A servo motor at a robot's elbow turns a hollow drive shaft through one pair of spur gears. The small gear sits on the motor, and its mate lies well beyond the end of the motor's shaft.

All distances are from the motor's mounting face.

- Motor shaft: 24 mm diameter, shoulder at 7 mm, end at 50 mm, M6 thread in the end. Key 8 x 7 x 32 mm, from 14 to 46 mm.
- Mating wheel: module 2, 62 teeth, 20°, teeth from 75 to 91 mm, axis 94 mm away.
- Two more wheels with the same teeth turn on that axis, from 37 to 53 mm and from 56 to 72 mm. They drive other joints of the wrist, each from its own motor with a brake.
- Chamber around the gear: 74 mm diameter, 103 mm deep.
- Peak torque 24 N m, both ways, up to 3,000 rpm.
- Runs in grease; little backlash allowed.
- Fitters change the motor with the gear on it.
- 400 a year.

The centre distance of 94 mm gives 94 teeth at module 2, so the pinion has 32. Its 68 mm tip circle passes through the 74 mm chamber with the motor, but overlaps the two nearer wheels by 34 + 64 - 94 = 4 mm. Its teeth must slide through theirs, so fitters first turn those wheels into line, by less than a tooth, with their motors' brakes off. The wrist is propped before that, and until this motor is screwed back on: with it out, nothing else holds the joint that its shaft drives.

The teeth must sit 25 mm past the shaft's end. A long hub bridges that gap: 84 mm from the motor's shoulder to the far face, with the teeth on its last 16 mm. The hub is 40 mm across. That leaves 4.7 mm over the keyway, and it stays under the 59 mm root circle so the hob can run out. It clears the two nearer wheels by 10 mm.

The tooth force is 24 N m / 0.032 m = 750 N, or about 800 N with its radial part. It bends the motor shaft at its shoulder with 800 N × 76 mm = 61 N m, some 45 MPa.

Bore and keyway run right through for broach and grinding wheel, and let a long screw with an end washer reach the shaft's thread. Case-hardened 16MnCr5 gives the teeth their wear life.

CAD program (FreeCAD, mm):

```python
"""J4 pinion."""

import math
import FreeCAD as App
import Part
from FreeCAD import Vector

LEAD_IN = 0.5
KEY_W, KEY_H, KEY_SUNK = 8, 7, 4  # DIN 6885 A
MOTOR_SHAFT = 24
MOTOR_SHOULDER = 7
MODULE = 2
WRIST_PINION = 32
GEAR_W = 16
BACKLASH = 0.04
WHEEL_X = 180
MOTOR_X = 105


def polar(r, angle):
    return Vector(r * math.cos(math.radians(angle)), r * math.sin(math.radians(angle)), 0)


def tooth_angle(module, teeth, r, backlash=BACKLASH):
    """Half the angle that a 20 degree involute tooth takes at radius r."""
    pitch_r, pressure = module * teeth / 2, math.radians(20)
    roll = math.acos(min(1, pitch_r * math.cos(pressure) / r))
    return math.degrees((math.pi * module / 2 - backlash) / (2 * pitch_r) + math.tan(pressure) - pressure - math.tan(roll) + roll)


def gear_outline(module, teeth, backlash=BACKLASH, dedendum=1.25, addendum=1):
    pitch_r, step = module * teeth / 2, 360 / teeth
    root, tip = pitch_r - dedendum * module, pitch_r + addendum * module
    foot = pitch_r * math.cos(math.radians(20))
    radii = [root] + [foot + (tip - foot) * share for share in (0, 0.45, 1)]
    angles = [tooth_angle(module, teeth, r, backlash) for r in radii]
    edges = []
    for k in range(teeth):
        mid = k * step
        rise, fall = ([polar(r, mid + side * a) for r, a in zip(radii, angles)] for side in (-1, 1))
        edges += [
            Part.LineSegment(rise[0], rise[1]).toShape(),
            Part.Arc(rise[1], rise[2], rise[3]).toShape(),
            Part.Arc(rise[3], polar(tip, mid), fall[3]).toShape(),
            Part.Arc(fall[3], fall[2], fall[1]).toShape(),
            Part.LineSegment(fall[1], fall[0]).toShape(),
            Part.LineSegment(fall[0], polar(root, mid + step - angles[0])).toShape(),
        ]
    return Part.Face(Part.Wire(edges))


hub_d = 40
width = GEAR_W
end = WHEEL_X + GEAR_W - MOTOR_X

gear = gear_outline(MODULE, WRIST_PINION).extrude(Vector(0, 0, width))
gear.translate(Vector(0, 0, end - width))

# The hub, with a chamfer at its free end
hub_r = hub_d / 2
shoulder = Vector(0, 0, MOTOR_SHOULDER)
chamfer = Part.makeCone(hub_r - LEAD_IN, hub_r, LEAD_IN, shoulder)
hub = Part.makeCylinder(hub_r, end - MOTOR_SHOULDER - LEAD_IN, Vector(0, 0, MOTOR_SHOULDER + LEAD_IN))
part = gear.fuse(hub).fuse(chamfer).removeSplitter()

# The bore, with a lead-in at its mouth
bore_r = MOTOR_SHAFT / 2
part = part.cut(Part.makeCylinder(bore_r, end, Vector(0, 0, 0)))
part = part.cut(Part.makeCone(bore_r + LEAD_IN, bore_r, LEAD_IN, shoulder))

# The keyway, toward +x
keyway_top = bore_r + KEY_H - KEY_SUNK + 0.3
part = part.cut(Part.makeBox(keyway_top, KEY_W, end, Vector(0, -KEY_W / 2, 0)))

result = part.removeSplitter()
Part.show(result)
```
